This is the right half of a carrier's oil-filled gearbox, 150 a year. Datum: final-drive axis and split face. Bearings sit with their inner sides 110 mm from the split: 68 × 15 mm on the datum axis, 52 × 15 at 119 forward and 46 up, 47 × 14 at 215 forward and 130 up. Of the shafts, only the 30 mm axle on the datum axis leaves the case. Gears of 210 mm diameter turn on the first two axes. A 19.93 mm idler pin is pressed in at 243 forward, 75 up; its gear is 78 mm across. Two selector guides with 20 mm spigots enter at 256/166 and 92/92. An M16 × 1.5 oil filler plug with breather screws in at 30/126. The case bolts to a frame plate 135 mm from the split, with M10 at 72 mm either side of the datum axis, 190/25 and 150/140. The first two bearings each take about 3 kN.

The case has to hold oil, carry three shafts in line and follow an irregular row of gears. A casting does all three, and at 150 a year a sand pattern is affordable where a die is not. A356 casts soundly and saves weight.

The room is a smooth band round the gears, 110 mm in radius at the large ones, which leaves 5 mm over their teeth. Walls are 6 mm with 2° of draft from the split face. Bosses reach out to 135 mm for the bearings, guides and M10 threads, so all mounting faces are milled in one plane. The room's floor lies 112 mm from the split, so the 68 mm bearing is seated over 13 mm of its width, and its 3 kN are only 3.4 N/mm² there.

The two inner shafts end in blind seats, so only the axle needs a lip seal, in a 52 mm bore. A 10 mm flange takes ten M8 screws, and two 8 mm dowels bring the halves' seats into line.

The model, in FreeCAD:

```python
"""Right case. From the datum axis x points rearward and y up; this half lies at negative z, and its s is -1."""

import math
import FreeCAD as App
import Part
from FreeCAD import Vector

CLEAR = {6: 6.6, 8: 9, 10: 11, 12: 13.5, 14: 15.5, 16: 17.5}
PRESS = 0.03
SEAT_FIT = 0.01
BEARINGS = {20: (47, 14), 25: (52, 15), 40: (68, 15)}  # 6204, 6205, 6008
AXLE = 30
HALF = 135
INPUT = (-215, 130)
MODULE = 3
PINION = 17
WHEEL = 68
REVERSE = 24
CASE_INSIDE, CASE_FLOOR, CASE_WALL, CASE_FLANGE, CASE_DRAFT = 110, 112, 6, 10, 2
CAGE_BEARING = 40
SHIFT_RAIL = (-256, 166)
LOCK_RAIL = (-92, 92)
REVERSE_PIN = 20
REVERSE_PIN_D = REVERSE_PIN - 0.07  # pressing closes the idler gear's two bushes to 19.98 and 20.01, which leaves them 0.05 and 0.08 of play
BRAKE_BOLTS, CASE_BOLTS, OIL_PLUG, DRAIN = [(-72, 0), (72, 0)], [(-190, 25), (-150, 140)], (-30, 126), (-85, -52)
PAD_THREAD, PAD_HOLE = 16.5, 19.5
SEALS = {20: 35, 30: 52}


def polar(r, angle, about=(0, 0)):
    return (about[0] + r * math.cos(math.radians(angle)), about[1] + r * math.sin(math.radians(angle)))


def bearing_of(a, b):
    return math.degrees(math.atan2(b[1] - a[1], b[0] - a[0]))


def apex(a, ra, b, rb):
    """The point that lies ra from a and rb from b, to the right of the line from a to b."""
    d = math.dist(a, b)
    return polar(ra, bearing_of(a, b) - math.degrees(math.acos((ra * ra + d * d - rb * rb) / (2 * ra * d))), a)


def tan(angle):
    return math.tan(math.radians(angle))


STAGE = MODULE * (PINION + WHEEL) / 2
LAY = apex(INPUT, STAGE, (0, 0), STAGE)
CLUSTER = apex(INPUT, MODULE * (PINION + REVERSE) / 2, LAY, STAGE)


def hull_edges(circles, grow=0, z=0):
    """The band round circles (x, y, r) that are listed anticlockwise."""
    circles = [(x, y, r + grow) for x, y, r in circles]
    normals = [bearing_of(a, b) - math.degrees(math.acos((a[2] - b[2]) / math.dist(a[:2], b[:2]))) for a, b in zip(circles, circles[1:] + circles[:1])]
    edges = []
    for k, c in enumerate(circles):
        start, following = normals[k - 1], circles[(k + 1) % len(circles)]
        sweep = (normals[k] - start) % 360
        edges.append(Part.Arc(*(Vector(*polar(c[2], start + sweep * f, c), z) for f in (0, 0.5, 1))).toShape())
        edges.append(Part.LineSegment(Vector(*polar(c[2], normals[k], c), z), Vector(*polar(following[2], normals[k], following), z)).toShape())
    return edges


def position_at(edges, fraction):
    """The point (x, y) at a fraction of the length of a chain of edges."""
    distance = fraction * sum(e.Length for e in edges)
    for e in edges:
        if distance <= e.Length:
            break
        distance -= e.Length
    point = e.valueAt(e.getParameterByLength(distance))
    return (point.x, point.y)


def rod(centre, z0, z1, d):
    return Part.makeCylinder(d / 2, abs(z1 - z0), Vector(*centre, min(z0, z1)))


def upright_holes(d, points):
    return [rod(point, -1000, 1000, d) for point in points]


def spun(profile, centre):
    """A profile of radii and heights, revolved about z."""
    points = [Vector(r, 0, z) for r, z in profile]
    solid = Part.Face(Part.makePolygon(points + points[:1])).revolve(Vector(0, 0, 0), Vector(0, 0, 1), 360)
    return solid.translated(Vector(*centre, 0))


CASE_ROOM = [(0, 0, 110), (*OIL_PLUG, 22), (*SHIFT_RAIL, 22), (*CLUSTER, 45), (*LAY, 110)]
CASE_SHAFTS = [((0, 0), CAGE_BEARING), (LAY, 25), (INPUT, 20)]
CASE_SEALS = {1: {CAGE_BEARING: SEALS[AXLE], 20: SEALS[20]}, -1: {CAGE_BEARING: SEALS[AXLE]}}
PIN_SEATS, PIN_DEPTH = {1: REVERSE_PIN_D + 0.02, -1: REVERSE_PIN_D - PRESS}, HALF - 7
CASE_SPLIT = CASE_FLOOR * tan(CASE_DRAFT)
CASE_EDGE = CASE_SPLIT + CASE_WALL + 18
CASE_RIM = hull_edges(CASE_ROOM, CASE_SPLIT + CASE_WALL + 9)
CASE_SCREWS = [position_at(CASE_RIM, k / 10) for k in range(10)]
CASE_DOWELS = [position_at(CASE_RIM, f) for f in (0.05, 0.55)]
CASE_PADS = BRAKE_BOLTS + CASE_BOLTS
CASE_PLUGS, CASE_GUIDES = {1: [OIL_PLUG, DRAIN], -1: [OIL_PLUG]}, {1: [], -1: [SHIFT_RAIL, LOCK_RAIL]}
CASE_FLAT = CASE_ROOM[0][2] + CASE_EDGE - 2  # where the runner is milled off
GUIDE_SPIGOT = 20


def case_shell(s, grow, z0, z1, r=0):
    """The room's outline, grown and drafted from the split face, with its far end rounded."""
    wires = [Part.Wire(hull_edges(CASE_ROOM, grow - abs(z) * tan(CASE_DRAFT), s * z)) for z in (z0, z1)]
    solid = Part.makeLoft(wires, True, True)
    if r:
        solid = solid.makeFillet(r, [e for e in solid.Edges if all(abs(v.Z - s * z1) < 1e-3 for v in e.Vertexes)])
    return solid


def case_outside(s, stock=0):
    """The half on side s: split face on z = 0, pads at z = s x HALF, with stock on the faces that are cut."""
    back = CASE_FLOOR + CASE_WALL
    body = case_shell(s, CASE_SPLIT + CASE_WALL, 0, back, 10)
    body = body.fuse(case_shell(s, CASE_EDGE + 2 * stock * tan(CASE_DRAFT), -stock, CASE_FLANGE)).removeSplitter()
    shoulder = [f for f in body.Faces if len(f.Wires) == 2 and abs(f.CenterOfMass.z - s * CASE_FLANGE) < 1e-3][0]
    body = body.makeFillet(2, min(shoulder.Wires, key=lambda w: w.BoundBox.DiagonalLength).Edges)
    bosses = [(c, BEARINGS[d][0] / 2 + 8) for c, d in CASE_SHAFTS] + [(c, 13) for c in CASE_PADS] + [(CLUSTER, 18)]
    bosses += [(c, 16) for c in CASE_PLUGS[s] + CASE_GUIDES[s]]
    top = HALF + stock
    for centre, r in bosses:
        body = body.fuse(spun([(0, s * (CASE_FLOOR + 1)), (r + 3, s * (CASE_FLOOR + 1)), (r + 3, s * back), (r + 0.6, s * (back + 2.5)), (r + (HALF - top) * tan(CASE_DRAFT), s * top), (0, s * top)], centre))
    return body.removeSplitter()


def case_half(s):
    body = case_outside(s)
    cuts = [case_shell(s, CASE_SPLIT, 0, CASE_FLOOR, 4)]
    for centre, d in CASE_SHAFTS:
        seat, width = BEARINGS[d]
        seal = CASE_SEALS[s].get(d)
        cuts.append(rod(centre, 0, s * (CASE_INSIDE + width), seat - SEAT_FIT))
        cuts.append(rod(centre, 0, s * (HALF if seal else CASE_INSIDE + width + 2), seal or seat - 10))
    cuts.append(rod(CLUSTER, 0, s * PIN_DEPTH, REVERSE_PIN - 0.3))
    cuts.append(rod(CLUSTER, 0, s * (PIN_DEPTH - 0.5), PIN_SEATS[s]))
    for centre in CASE_PADS:
        cuts.append(rod(centre, s * HALF, s * (HALF - PAD_THREAD), 10))
        cuts.append(rod(centre, s * HALF, s * (HALF - PAD_HOLE), 8.5))
    cuts.append(Part.makeBox(10, 100, 2 * CASE_FLANGE, Vector(CASE_FLAT, -50, -CASE_FLANGE)))
    cuts += upright_holes(GUIDE_SPIGOT, CASE_GUIDES[s])
    cuts += upright_holes(16, CASE_PLUGS[s])
    cuts += upright_holes(CLEAR[8], CASE_SCREWS)
    cuts += upright_holes(8, CASE_DOWELS)
    for tool in cuts:
        body = body.cut(tool)
    return body


result = case_half(-1)
Part.show(result)
```
